Spray nozzles hang under a drone's arms and sometimes catch a branch. Please design the joint that lets them swing aside and brings them back.

Above is a fixed plastic spigot pointing down, below a matching one pointing up on the hanging part. Each is 22 mm long and 18.4 mm across at its shoulder, tapering to 17.9 mm. Each has a 2.3 mm cross pilot for a 2.9 mm tapping screw, 12 mm from the shoulder. The nozzles' tips lie about 295 mm below the joint.

The hose runs outside, so nothing passes through. The part sees farm chemicals, sun and 0 to 50 °C. 8,000 a year.

A rubber sleeve is hinge and return spring at once, in every direction, with nothing to seize. Silicone keeps its spring in sun and heat.

The sleeve is 48 mm long. It covers both 22 mm spigots and leaves 4 mm between their ends. The spigots' rims then meet at about 25 degrees, which lets the nozzles move some 125 mm aside; a harder knock stretches the sleeve further.

The bore is 18 mm, so the spigots are 0.4 mm oversize at their shoulders and seal out dirt. The outside is 25 mm, which gives a 3.5 mm wall.

Friction alone would let the drop be pulled off. A screw therefore crosses the sleeve 12 mm from each end, through 3 mm holes, into the spigot. The shape is a plain tube, so it is pressed in a split mould round a mandrel.

CAD program (CadQuery, mm):

```python
"""Drop root. The silicone sleeve that lets the drop swing aside when it meets a branch.
Z points up. The upper spigot's shoulder lies at z = -3.5 and the lower one's at z = -51.5."""

import cadquery as cq

ADAPTER_T = 3.5
SPIGOT_D = 18
FLEX_D, FLEX_L = 25, 48
STEM_TOP = -ADAPTER_T - FLEX_L
FLEX_SCREW_ZS = (-ADAPTER_T - 12, STEM_TOP + 12)

sleeve = (
    cq.Workplane("XY", origin=(0, 0, STEM_TOP))
    .circle(FLEX_D / 2)
    .circle(SPIGOT_D / 2)
    .extrude(FLEX_L)
)
screw_holes = (
    cq.Workplane("XZ")
    .pushPoints([(0, z) for z in FLEX_SCREW_ZS])
    .circle(3 / 2)
    .extrude(FLEX_D, both=True)
)

result = sleeve.cut(screw_holes)
```
